Each end of the demolition robot's chassis carries two swinging support legs on a pair of upright plates, 98 mm apart inside. Each leg straddles the pair, and its cylinder stands between them. Please design that plate. Heights are from the ground and widths from the machine's centreline.

- Leg pivot hubs: 68 mm diameter, at ±200, height 290.
- Leg cylinder bosses: 62 mm diameter, at ±173, height 453.
- Chassis neck: a tube 160 wide and 120 high, centred at height 370, butts on the inner plate. The chassis top plate above it ends there too, 160 wide, with its upper face at 450.
- A floor strip 220 wide and 12 thick joins the pair, underside at 250.
- Four 20 mm hoses leave the neck within ±43, heights 353 to 394.

At worst a cylinder (bore 80 mm, 22 MPa) pushes on its boss with 111 kN, shared by both plates. The machine works in rubble and rain. We need 240 a year.

The plate has to tie two hubs and two bosses to the neck, and let the hoses through. It is a flat profile, so it is laser-cut from 15 mm S355 and needs no tooling.

The holes are 0.4 mm over the hubs and bosses, for welding. The outline runs round them at radii of 52 and 46 mm. That leaves 14.8 mm beside the cylinder boss, and half of 111 kN there gives 55,500 / (2 × 14.8 × 15) = 125 MPa, about a third of the steel's yield strength of 355 MPa.

Between the bosses the top edge dips to height 458, which is 8 mm above the chassis top plate and leaves a ledge for its weld. The bottom edge lies at 238, 12 mm under the floor strip, for the same reason.

The hose window is 110 × 70 mm with 20 mm corners, so it stays inside the neck's walls. The plate is symmetrical, so one profile serves all four places.

The part in build123d (millimetres):

```python
"""Leg bracket, drawn lying flat: X from the machine's centreline, Y up from the ground, Z through its thickness."""

import math
from collections import namedtuple
from build123d import *

def polar(radius, angle, centre=(0, 0)):
    return (centre[0] + radius * math.cos(math.radians(angle)), centre[1] + radius * math.sin(math.radians(angle)))


def heading(a, b):
    return math.degrees(math.atan2(b[1] - a[1], b[0] - a[0]))


def lobe(centre, radius):
    """In an outline: a round end about that centre. Other points are (x, y), (x, y, radius) or (x, y, -chamfer)."""
    return (*centre, radius, "lobe")


def mirrored(half):
    """An outline from its half on +x."""
    return half + [(-p[0], *p[1:]) for p in reversed(half) if p[0]]


WELD_PLAY = 0.4  # round a boss or tube in a cut hole
Pivot = namedtuple("Pivot", "d boss hub bush bush_long head")
SMALL = Pivot(d=40, boss=62, hub=68, bush=48, bush_long=45, head=60)
CHASSIS_HIGH = 430
CHASSIS_TOP_T = 20
NECK_TUBE, HOSE_WINDOW = (160, 120, 10), (110, 70)
LEG_PIVOT = (200, 290)
LEG_RAM_BASE = (-27, 163)
BRACKET_T = 15


def edges_through(points, closed=True):
    """Lines and arcs through corners, rounded or chamfered, and round lobes."""
    count = len(points)
    sense = math.copysign(1, sum(a[0] * b[1] - a[1] * b[0] for a, b in zip(points, points[1:] + points[:1])))
    lines = []
    for a, b in zip(points, points[1:] + points[:closed]):
        ra, rb = (sense * p[2] if len(p) == 4 else 0 for p in (a, b))
        out = heading(a, b) - 90 - math.degrees(math.asin((rb - ra) / math.dist(a[:2], b[:2])))
        lines.append([Vector(*polar(ra, out, a)), Vector(*polar(rb, out, b))])
    ways = [(b - a).normalized() for a, b in lines]
    corners = {}
    for k in range(not closed, count - (not closed)):
        point, before, after = points[k], lines[k - 1], lines[k]
        if len(point) == 3:
            back = -point[2] if point[2] < 0 else point[2] * math.tan(math.radians(ways[k - 1].get_angle(ways[k])) / 2)
            before[1], after[0] = before[1] - ways[k - 1] * back, after[0] + ways[k] * back
        if len(point) > 2:
            corners[k] = Edge.make_line(before[1], after[0]) if point[2] < 0 else Edge.make_tangent_arc(before[1], ways[k - 1], after[0])
    return [edge for k, line in enumerate(lines) for edge in ([corners[k]] if k in corners else []) + [Edge.make_line(*line)]]


def outline(points):
    face = Face(Wire(edges_through(list(points))))
    return face if face.normal_at().Z > 0 else -face


def rect(x0, y0, x1, y1, radius=0):
    return outline([(x, y, radius) if radius else (x, y) for x, y in ((x0, y0), (x1, y0), (x1, y1), (x0, y1))])


def centred(width, height, radius=0, at=(0, 0)):
    return rect(at[0] - width / 2, at[1] - height / 2, at[0] + width / 2, at[1] + height / 2, radius)


def disc(radius, at=(0, 0)):
    return Face(Wire.make_circle(radius, Plane((*at, 0))))


def pad(sketch, low, high, plane=Plane.XY, mode=Mode.ADD):
    """Extrudes one sketch or several from low to high above the plane."""
    sketches = sketch if isinstance(sketch, list) else [sketch]
    extrude([plane.offset(low) * s for s in sketches], high - low, dir=plane.z_dir, mode=mode)


def pocket(sketch, low, high, plane=Plane.XY):
    pad(sketch, low, high, plane, Mode.SUBTRACT)


def holes(spots, d, low=-300, high=300, plane=Plane.XY):
    pocket([disc(d / 2, spot) for spot in spots], low, high, plane)


NECK_Z = CHASSIS_HIGH - NECK_TUBE[1] / 2
LEG_BASE_PIN = (LEG_PIVOT[0] + LEG_RAM_BASE[0], LEG_PIVOT[1] + LEG_RAM_BASE[1])

with BuildPart() as bracket:
    pad(outline(mirrored([lobe(LEG_PIVOT, 52), lobe(LEG_BASE_PIN, 46), (95, CHASSIS_HIGH + CHASSIS_TOP_T + 8, 40)])), 0, BRACKET_T)
    holes(mirrored([LEG_PIVOT]), SMALL.hub + WELD_PLAY)
    holes(mirrored([LEG_BASE_PIN]), SMALL.boss + WELD_PLAY)
    pocket(centred(*HOSE_WINDOW, 20, (0, NECK_Z)), 0, BRACKET_T)

result = bracket.part
```
